Grip for the rear wheels of a 1.5 kg combat robot, on steel or painted wood. Two are needed a year.

The axle is 27 mm above the floor. The wheel's printed nylon rim is 45 mm across and 12 mm wide, with eight lugs round it, each 1 mm high, 4 mm long around the rim and 5 mm wide, centred in its width. Rim and lugs can serve as part of any tooling.

The wheel runs at 1,067 rpm and reverses hard. Each tyre carries about 4 N at rest, and far more for a moment when the robot lands. Near the top of the wheel a guard leans in to 1.2 mm from the plane of the rim's outer edge. The tyre must not creep round or come off sideways.

Grip and a sure hold on the rim matter most. I pour a soft two-part polyurethane rubber, about 40 Shore A, round the finished rim in a printed mould. It cures cold, so the nylon does not warp, and two tyres a year need no steel tool.

The axle height fixes the tread at 54 mm, so the rubber is 4.5 mm thick, and 3.5 mm over the lugs. It flows round all eight lugs. They stop the tyre from creeping when the wheel reverses, and since they end 3.5 mm short of each side, they also hold it against sliding off.

The tread is as wide as the rim, 12 mm, and no wider, because the guard is only 1.2 mm away. Its edges are rounded by 1 mm, so they do not tear or catch as the wheel scrubs in a turn. Bond and wear are to be tested.

CAD program (build123d, mm):

```python
"""Rear tyre.

Z is the wheel's axis and points outward. Z = 0 is the inner face of the flange of the wheel's belt pulley, so rim and tyre lie from Z = 5.5 to 17.5."""

from build123d import *

BOTTOM = (Align.CENTER, Align.CENTER, Align.MIN)
REAR_AXLE = (60.3, 27)                      # place along the robot, and height above the floor
WHEEL_FLANGE_T = 1
TEETH_W = 4.5
TYRE_W = 12
TYRE_AT = WHEEL_FLANGE_T + TEETH_W
REAR_D = 2 * REAR_AXLE[1]
REAR_RIM_D = 45
KEY_COUNT, KEY_H, KEY_W = 8, 1, 5           # lugs that key a tyre to its core


def rod(d, z0, z1, at=((0, 0),), mode=Mode.ADD):
    with Locations(*[(*p, z0) for p in at]):
        Cylinder(d / 2, z1 - z0, align=BOTTOM, mode=mode)


def bore(d, z0, z1, at=((0, 0),)):
    rod(d, z0, z1, at, Mode.SUBTRACT)


def tyre_keys(rim_d, mode):
    with Locations((0, 0, TYRE_AT + TYRE_W / 2)), PolarLocations(rim_d / 2, KEY_COUNT):
        Box(2 * KEY_H, 4, KEY_W, mode=mode)


def tread(d):
    with BuildPart(mode=Mode.PRIVATE) as p:
        rod(d, TYRE_AT, TYRE_AT + TYRE_W)
        fillet(p.edges().filter_by(GeomType.CIRCLE), 1)
    return p.part


d = REAR_D
rim_d = REAR_RIM_D

with BuildPart() as p:
    add(tread(d))
    bore(rim_d, TYRE_AT, TYRE_AT + TYRE_W)
    tyre_keys(rim_d, Mode.SUBTRACT)

result = p.part
```
